A lift column needs a top plate that holds the upper end of its ball screw. Origin: centre line at the column's top face, y to the rear, in mm.

- Column: 110 wide, back face at y = 50. M6 threads at (±48, 42); 6 mm dowels at (±35, 44.5), standing 7 up.
- Screw at (0, −28), 20 across. Its bearing, 32 × 9, sits from 8 to 17 up and must slide as the screw warms.
- Two rubber buffers below, with M4 studs, at (±30, 6). The carriage pushes them up with 1.4 kN if it overruns, or 4.2 kN at the motor's peak.
- Front cover: 92 wide. Its middle 62 is flat, with the inner face at y = −55, and its sides slope back 3. Held by M3 at x = ±22, 9 up.
- Cap on top: M4 at (±40, 22) and (±40, −38).

One per machine, 100 machines a year.

The bearing has to line up with the column's guides, so its seat and the dowel seats are milled in one set-up, from 6061-T6 plate 18 mm thick. One dowel has a round hole, and the other a slot that only stops the plate from turning.

The bearing's bore is 32.02 mm, a sliding fit. It starts 7 mm up and ends at the top face, which gives the bearing 1 mm each way. A 28 mm hole below clears the screw and leaves a 2 mm ledge.

The outline follows the column, with a front that fits behind the cover. The M6 heads are sunk 6.5 mm, so the cap lies flat.

The screws are the weak spot. They sit 8 mm from the back edge, and the buffers 44 mm. At 1.4 kN each screw sees 1,400 × 44 / 8 / 2 = 3.9 kN. At 4.2 kN it would be 11.6 kN, close to an 8.8 screw's proof load, so the drive must limit its current near the top.

CAD program (CadQuery, mm):

```python
"""Column head."""

import cadquery as cq

SIDES = (-1, 1)
PITCH = {3: 0.5, 4: 0.7, 5: 0.8, 6: 1.0, 8: 1.25}  # ISO metric coarse
CLEAR = {3: 3.4, 4: 4.5, 5: 5.5, 6: 6.6, 8: 9.0}  # ISO 273 medium
CAP_HEAD = {3: 5.5, 4: 7.0, 5: 8.5, 6: 10.0, 8: 13.0}  # ISO 4762
SLIP = 0.02
LEAD_IN = 0.5


def four(x, y):
    """A point and its three mirror images."""
    return [(i * x, j * y) for i in SIDES for j in SIDES]


OUTER_BEARING = (15, 32, 9)
COLUMN_W = 110
COLUMN_BACK_Y = 50
COLUMN_TOP_Z = 1230
COLUMN_PORTS = [(-48, 42), (0, 45), (48, 42)]
HEAD_SINK = 6.5
COLUMN_DOWELS = [(-35, 44.5), (35, 44.5)]
DOWEL = (6, 16)
COVER_FLAT_W = 62
COVER_Y = -58
COVER_T = 3
COVER_SCREW_X = 22
HEAD_T = 18
CAP_SCREWS = [(x, y - 8) for x, y in four(40, 30)]
HEAD_TOP_Z = COLUMN_TOP_Z + HEAD_T
SCREW_Y = -28
TOP_BEARING_Z = COLUMN_TOP_Z + 8
BUFFERS = [(-30, 6), (30, 6)]


def both_halves(right):
    """A symmetric outline from its right half."""
    return [*right, *[(-x, y) for x, y in reversed(right) if x]]


HALF = COLUMN_W / 2
END_FRONT = [(COVER_FLAT_W / 2 - 3, COVER_Y + COVER_T), (HALF, COVER_Y + COVER_T + 6)]  # the head lies behind the cover


def make_column_head():
    cover_screws = [(s * COVER_SCREW_X, 0) for s in SIDES]
    front = cq.Workplane("XZ", origin=(0, COVER_Y + COVER_T, HEAD_T / 2))
    return (
        cq.Workplane("XY")
        .polyline(both_halves([*END_FRONT, (HALF, COLUMN_BACK_Y - 2), (HALF - 2, COLUMN_BACK_Y)]))
        .close()
        .extrude(HEAD_T)
        # bearing seat and reamed dowel hole, both with a lead-in
        .faces(">Z")
        .workplane(origin=(0, 0, HEAD_T))
        .pushPoints([(0, SCREW_Y)])
        .hole(OUTER_BEARING[1] + SLIP, HEAD_TOP_Z - TOP_BEARING_Z + 1)
        .pushPoints(COLUMN_DOWELS[:1])
        .hole(DOWEL[0] + SLIP)
        .faces(">Z")
        .edges("%CIRCLE")
        .chamfer(LEAD_IN)
        .pushPoints([(0, SCREW_Y)])
        .hole(28)
        .pushPoints(COLUMN_PORTS[::2])
        .cboreHole(CLEAR[6], CAP_HEAD[6] + 1, HEAD_SINK)
        # a slot toward the dowel hole that only clocks the piece
        .pushPoints(COLUMN_DOWELS[1:])
        .slot2D(1.5 * DOWEL[0], DOWEL[0] + 3 * SLIP)
        .cutThruAll()
        .pushPoints(BUFFERS + CAP_SCREWS)
        .hole(4)
        # blind threads for the cover, drilled three pitches deeper
        .copyWorkplane(front)
        .pushPoints(cover_screws)
        .hole(3, 8)
        .pushPoints(cover_screws)
        .hole(3 - PITCH[3], 8 + 3 * PITCH[3])
    )


result = make_column_head()
```
